Background: the visible top of a folding quadcopter, which also closes its four arm hinges. Datum: ground, midway between the rotors; y forward, z up, mm.

- Meets the lower shell at z 23.7 behind y −21, z 30 from −17 to 4, and z 38.7 ahead of 12. The outline runs from y −52.8 to 72.5, 53.6 wide at the shoulders and 47.6 at the hips.
- Hinge posts at (±21, 29.5), top z 38.6, and (±17, −41), top z 21.6; nose posts at (±19.7, 56), top z 37.9. All have seats 1 deep: 3.0 diameter in the front hinge posts, 3.2 elsewhere. 1.4 x 6 screws come up through them and stand 2.9 above the seats' floors.
- Arm roots end 0.2 below the hinge posts' tops and must not lift. Nor must the nose of the detent leaf that bears on the back of each root, 4 to 5 from the hinge's axis toward the midline; its top is level with the root's.
- Arm stops at (±22.2, 39.4) and (±13.5, −48.0), as high as the hinge posts beside them, take up to about 140 N sideways; each has a 3.2 seat, 1.8 deep.
- Round button, 9.4 diameter, at (0, 23.5); three light arrows centred on y 3.9.
- Wiring reaches z 42.
- 300,000 a year.

The job is half appearance and half clamp. An ABS injection moulding does both, with a smooth 1.2 mm skin outside and all the fittings inside, along one direction of draw.

Ten tubes of 2.9 mm hang from the skin. Six meet the hinge and nose posts and take the screws, which reach 2.9 mm, or two diameters, into them. The other four key into the arm stops. The two tubes in the 3.0 mm seats locate the shell; the rest have 0.3 mm of room, so shrinkage cannot make the tubes fight each other. All are cored up to the skin, which avoids thick spots.

Ribs, 0.71 mm at their free edge in front and 0.62 at the rear, end level with the post tops and keep the arm roots and the leaves' noses down. One more at each hinge ties its tube to the stop's, because the hand load pushes those two apart. Ribs of 0.95 mm with 0.6° of draft a side would thicken to 1.0 mm at the skin in front and up to 1.2 at the rear, where a 1.2 mm ABS skin hides about 0.7, so sink marks would show on top. These have 0.25° a side and are at most 0.75 at the skin; the tubes' walls, 0.9 to 1.1 there, must stay for the screws, so the outside also gets a fine matt texture. The thinner ribs take a quarter off the section of the front ties and over a third off the rear ones, so the first mouldings must be tried with the full 140 N on each stop; a tie that gives way can still be cut wider in the mould.

The button's hole is 9.7 mm, inside a ring that guides the button, with a slot that stops it turning. The arrows are cut through a thickened pad. Shallow panel lines, 0.3 mm deep, divide the surface.

The part in CadQuery (millimetres):

```python
"""Upper shell, in ABS with a fine matt texture outside."""

import math
import cadquery as cq

WALL = 1.0
ROOF_WALL = 1.2  # the upper shell
FRONT_RIB, REAR_RIB, RIB_DRAFT = 0.71, 0.62, 0.25  # the ribs behind its smooth facets, at their free edge; at most 0.75 at the skin, against sink marks
DRAFT = 1.0
PIN_DRAFT = 0.6
LEAD_IN = 0.3
PLAY = 0.1  # a side, between mouldings that run on each other
SCREW_PILOT = 1.1
HIP_Z, WAIST_Z, HEAD_Z = 23.7, 30, 38.7  # the seam between the shells
SEAM = [(-70, HIP_Z), (-21, HIP_Z), (-17, WAIST_Z), (4, WAIST_Z), (12, HEAD_Z), (90, HEAD_Z)]  # y, z
NOSE_Y, TAIL_Y = 72.5, -52.8
ROOF = [(-56, 36.4), (-35, 42), (-15, 44.3), (15, 45.5), (36, 45.2), (57, 43.8), (78, 40.6)]  # y, z of the top strip
HEAD = [(19.3, 15.8), (26.8, 22.6), (24.7, 57), (15, 71.2)]
HIPS = [(11.5, TAIL_Y), (16.2, -50.4), (17.4, -48.8), (20.8, -47.6), (23.3, -44.8), (23.8, -30.7), (15, -21.5)]
TAIL_BLOCK = [(10.2, -50.8), (10.6, -42), (11.3, -36), (10, -32)]
STRIP, SHOULDER_SLOPE = 14.7, 25  # half width of the top strip on the head, and the fall of the facets beside it
BACK = [(-45, 9.3, 18.2, 33.6), (-28, 11.6, 18.4, 35.3), (-10, 12.9, 18.8, 37), (15, 13.7, 19.2, 38.3), (38, 14.5, 19.4, 38.6)]  # y, strip, waist, eave
HEAD_FACETS = [[(14.7, 36, 45.1), (19.3, 15.8, 39.3), (26.8, 22.6, 39.7)], [(14.7, 62, 43.3), (24.7, 57, 39.1), (15, 71.2, 41.4)]]
HIP_FACETS = [[(18.5, -34.7, 33.3), (23.5, -45, 24.7), (23.8, -30.7, 24.7)], [(12, -30, 41.3), (18.3, -40, 33.6), (18.4, -25, 34.9)]]
TAIL_FACETS = [[(10.5, -39.5, 41), (23.3, -45, 24.4), (18.5, -34.7, 34.5)], [(10.5, -39.5, 41), (11.5, -53, 30.5), (17.4, -48.9, 29)]]
TAIL_SLOPE = [(0, -53, 32.2), (9, -53, 32.2), (0, -39.5, 42)]
PANEL_LINES = [[(12.8, 35.6), (13.8, 35.3), (14.5, 34.6), (14.9, 33.8), (19.9, 14.4)], [(10.8, -35), (19, -30.2)]]  # from the middle outward
LINE_W, LINE_DEPTH = 0.5, 0.3
BUTTON_Y = 23.5
BUTTON_D = 9.4
BUTTON_SEAT = 43
ARROW = [(0.4, -1.6), (0.7, -0.2), (1.7, 0.8), (1.2, 1.5), (0.2, 0.9)]
ARROW_Y, ARROW_PITCH = 3.9, 3.4
GUIDE_SEAT = 43.8
NOSE_POST = (19.7, 56, 34.3)
FRONT = dict(pivot=(21, 29.5), z=35, sweep=25.5, offset=2, fold=110, knee=9.5, heel=(0, 4.4), detent=140, peg=(6.1, 2.7))
REAR = dict(pivot=(17, -41), z=18, sweep=-20, offset=1.2, fold=100, knee=5.8, heel=(3.3, 3.9), detent=135, peg=(-1, 5.6))
BEAM_W = 9.2
ROOT_H = 3.4
EYE_R = 4.2
SPIGOT_D = 2.9
HINGE_PLAY = 2 * PLAY  # across the post and along it
POST_TOP = ROOT_H + HINGE_PLAY
PEG_L = 1.5


def tan(degrees):
    return math.tan(math.radians(degrees))


def both_sides(half):
    """The whole outline, anticlockwise, from its right half."""
    return [*half, *((-x, y) for x, y in reversed(half))]


def oblong(x0, x1, y0, y1):
    return [(x0, y0), (x1, y0), (x1, y1), (x0, y1)]


def inset(points, by):
    """A polygon with each side moved inward."""
    corners = list(zip([points[-1], *points], points, [*points[1:], points[0]]))
    way = math.copysign(1, sum(b[0] * c[1] - c[0] * b[1] for _, b, c in corners))
    moved = []
    for a, b, c in corners:
        m, n = (cq.Vector(p[1] - q[1], q[0] - p[0]).normalized() for p, q in ((a, b), (b, c)))
        corner = cq.Vector(b[0], b[1]) + (m + n) * (way * by / (1 + m.dot(n)))
        moved.append((corner.x, corner.y))
    return moved


def layers(*sections):
    """A faceted solid through (z, outline) sections."""
    return cq.Solid.makeLoft([cq.Wire.makePolygon([(x, y, z) for x, y in points], close=True) for z, points in sections], True)


def drafted(points, root, tip, draft=DRAFT):
    """The outline at z = root, narrowing toward z = tip."""
    return layers((root, points), (tip, inset(points, abs(tip - root) * tan(draft))))


def rib(x0, x1, y0, y1, root, tip):
    """A rib or pad of these sizes at its tip, which thickens toward its root."""
    return drafted(oblong(x0, x1, y0, y1), tip, root, -PIN_DRAFT)


def turned(*profile):
    """A solid of revolution about z, from (radius, z) corners."""
    return cq.Workplane("XZ").polyline(list(profile)).close().revolve(360, (0, 0, 0), (0, 1, 0))


def post(d, root, tip, lead=0.0, draft=PIN_DRAFT):
    """A boss or pin of diameter d at its tip, with draft and a lead-in chamfer."""
    back = math.copysign(lead, root - tip)
    end = [(d / 2, tip + back), (d / 2 - lead, tip)] if lead else [(d / 2, tip)]
    return turned((0, root), (d / 2 + abs(tip + back - root) * tan(draft), root), *end, (0, tip))


def bore(d, mouth, floor, lead=LEAD_IN):
    """A straight seat or pilot hole with a lead-in at its mouth."""
    return turned((0, mouth), (d / 2 + lead, mouth), (d / 2, mouth + math.copysign(lead, floor - mouth)), (d / 2, floor), (0, floor))


def facets(corners, by):
    """The planes through three corners and through their mirror images, facing up and sunk by a wall."""
    planes = []
    for side in (1, -1):
        a, b, c = (cq.Vector(side * x, y, z) for x, y, z in corners)
        normal = (b - a).cross(c - a).normalized()
        normal = normal * math.copysign(1, normal.z)
        planes.append(cq.Plane(a - normal * by, b - a, normal))
    return planes


def trimmed(body, planes):
    """What lies below all the planes."""
    for plane in planes:
        body = body.cut(cq.Workplane(plane).rect(400, 400).extrude(200))
    return body


ROOF_LINE = cq.Edge.makeSpline([cq.Vector(0, y, z) for y, z in ROOF])


def roof_z(y):
    section = cq.Face.makePlane(200, 200, (0, y, 0), (0, 1, 0))
    return sorted(ROOF_LINE.split(section).Vertices(), key=lambda v: v.Y)[1].Z


def head_plan(by, z):
    corners = [(x, y, z) for x, y in inset(both_sides(HEAD), by)]
    right, left = corners[:len(HEAD)], corners[len(HEAD):]
    nose = cq.Edge.makeThreePointArc(cq.Vector(*right[-1]), cq.Vector(0, NOSE_Y - by, z), cq.Vector(*left[0]))
    return cq.Wire.assembleEdges([*cq.Wire.makePolygon(left + right).Edges(), nose])


def head_prism(by, low, high, lean):
    """The head's plan, true at the seam, narrowing upward by the angle lean."""
    return cq.Solid.makeLoft([head_plan(by + (z - HEAD_Z) * tan(lean), z) for z in (low, high)], True)


def gable(y, strip, eave, by):
    """A section across the body: two facets that rise from the eaves (x, z) past the edges of the top strip."""
    (x, z), top, low = eave, roof_z(y), 12
    half = [(x + (z - low) * tan(DRAFT), low), (x, z), (strip - 2, top + 2 * (top - z) / (x - strip))]
    return cq.Wire.makePolygon([(u, y, v) for u, v in inset(both_sides(half), by)], close=True)


def upper_body(by):
    gables = [gable(y, STRIP, (30, roof_z(y) - (30 - STRIP) * tan(SHOULDER_SLOPE)), by) for y in range(12, 77, 16)]
    head = cq.Workplane(obj=cq.Solid.makeLoft(gables)).intersect(head_prism(by, WAIST_Z, 50, 2 * DRAFT))
    head = trimmed(head, [p for corners in HEAD_FACETS for p in facets(corners, by)])

    back = cq.Workplane(obj=drafted(inset(both_sides(HIPS), by - (HIP_Z - 14) * tan(DRAFT)), 14, 50))
    back = trimmed(back, [p for corners in HIP_FACETS for p in facets(corners, by)])
    back = trimmed(back, [cq.Plane((0, 0, 38 - by), (1, 0, 0), (0, 0, 1))])
    back = back.union(cq.Solid.makeLoft([gable(y, strip, (waist, eave), by) for y, strip, waist, eave in BACK]))
    back = trimmed(back, [*(p for corners in TAIL_FACETS for p in facets(corners, by)), facets(TAIL_SLOPE, by)[0]])

    above_roof = (
        cq.Workplane("YZ")
        .spline([(y, z - by) for y, z in ROOF])
        .lineTo(ROOF[-1][0], 60)
        .lineTo(ROOF[0][0], 60)
        .close()
        .extrude(35, both=True)
    )
    return head.union(back).union(drafted(inset(both_sides(TAIL_BLOCK), by), 31, 46, 7)).cut(above_roof)


def above_seam():
    return cq.Workplane("YZ").polyline([*SEAM, (SEAM[-1][0], 70), (SEAM[0][0], 70)]).close().extrude(50, both=True)


CORNERS = [(FRONT, 1, 1), (FRONT, -1, -1), (REAR, -1, 1), (REAR, 1, -1)]  # arm, side, hand; hand 1: the arm as drawn, with a clockwise rotor; -1: its mirror image


def heading(arm, side):
    return 90 - side * (90 - arm["sweep"])


def hinge_post(arm, side):
    return cq.Vector(side * arm["pivot"][0], arm["pivot"][1], arm["z"])


def on_flank(arm, side, hand, along, off):
    """A place in plan by the root's outer flank with the arm open: along it from the heel, and off it."""
    heel = cq.Vector(*arm["heel"])
    way = (cq.Vector(arm["knee"], arm["offset"] + BEAM_W / 2) - heel).normalized()
    at = heel + way * along + cq.Vector(-way.y, way.x) * off
    hinge = cq.Location(hinge_post(arm, side), cq.Vector(0, 0, 1), heading(arm, side))
    return (hinge * cq.Location(cq.Vector(at.x, hand * at.y, 0))).toTuple()[0][:2]


HINGE_POSTS = [hinge_post(arm, side) for arm, side, _ in CORNERS]
NOSE_POSTS = [cq.Vector(side * NOSE_POST[0], *NOSE_POST[1:]) for side in (1, -1)]


def panel_lines():
    lines = []
    for half in PANEL_LINES:
        line = both_sides(half)
        line = line[len(half):] + line[:len(half)]
        ends = [(line[-1][0], -99), (line[0][0], -99)]  # closed far behind, so that inset gives the groove's two sides
        front, back = (inset(line + ends, by)[:len(line)] for by in (-LINE_W / 2, LINE_W / 2))
        lines.append(drafted(front + back[::-1], 33.8, 47, 0))
    return cq.Workplane(obj=cq.Compound.makeCompound(lines)).cut(upper_body(LINE_DEPTH))


def spigots():
    """The lower ends of the ten tubes that hang from the upper shell: six take screws, four key into the open stops"""
    return [
        *(at + cq.Vector(0, 0, POST_TOP - WALL) for at in HINGE_POSTS + NOSE_POSTS),
        *(cq.Vector(*on_flank(arm, side, hand, *arm["peg"]), arm["z"] + POST_TOP - PEG_L) for arm, side, hand in CORNERS),
    ]


def upper_fittings():
    """Tubes, ribs and seats that hang from the upper shell"""
    top = 46
    fittings = post(BUTTON_D + 2.1, top, BUTTON_SEAT).translate((0, BUTTON_Y, 0))
    fittings = fittings.union(rib(-2.8, 2.8, ARROW_Y - 6, ARROW_Y + 6, top, GUIDE_SEAT))
    for at in spigots():
        fittings = fittings.union(post(SPIGOT_D, top - at.z, 0, LEAD_IN).translate(at))
    for (arm, side, hand), at in zip(CORNERS, HINGE_POSTS):
        peg = cq.Vector(*on_flank(arm, side, hand, *arm["peg"]), at.z) - at
        edge = FRONT_RIB if arm is FRONT else REAR_RIB
        # Ribs keep down the open root, the folded root and the leaf's nose; a fourth ties the hinge to the open stop.
        ribs = [(heading(arm, side) + hand * turn, reach) for turn, reach in ((0, 6), (-arm["fold"], EYE_R), (arm["detent"], 6.6))]
        for turn, reach in [*ribs, (math.degrees(math.atan2(peg.y, peg.x)), peg.Length)]:
            blade = drafted(oblong(0, reach, -edge / 2, edge / 2), POST_TOP, top - at.z, -RIB_DRAFT)
            fittings = fittings.union(blade.moved(cq.Location(at, cq.Vector(0, 0, 1), turn)))
    return fittings.intersect(upper_body(ROOF_WALL / 2))


def spigot_cores():
    """Each tube is cored up to the skin"""
    r, depth = SCREW_PILOT / 2 + 0.02, 14
    core = turned((0, 0), (r + 0.2, 0), (r, 0.2), (r - depth * tan(0.55), depth), (0, depth))
    cores = cq.Compound.makeCompound([core.translate(at).val() for at in spigots()])
    return cq.Workplane(obj=cores).intersect(upper_body(ROOF_WALL - 0.2))


shell = (
    upper_body(0)
    .cut(upper_body(ROOF_WALL))
    .intersect(above_seam())
    .cut(panel_lines())
    .union(upper_fittings())
    .cut(spigot_cores())
    .cut(bore(BUTTON_D + 3 * PLAY, BUTTON_SEAT, 47).translate((0, BUTTON_Y, 0)))
    .cut(rib(-0.65, 0.65, BUTTON_Y - BUTTON_D / 2 - 2, BUTTON_Y, BUTTON_SEAT, BUTTON_SEAT + 1.2))
)
for y in (ARROW_Y - ARROW_PITCH, ARROW_Y, ARROW_Y + ARROW_PITCH):
    shell = shell.cut(cq.Workplane("XY", origin=(0, y, GUIDE_SEAT)).polyline(inset(both_sides(ARROW), -0.05)).close().extrude(3))

result = shell
```
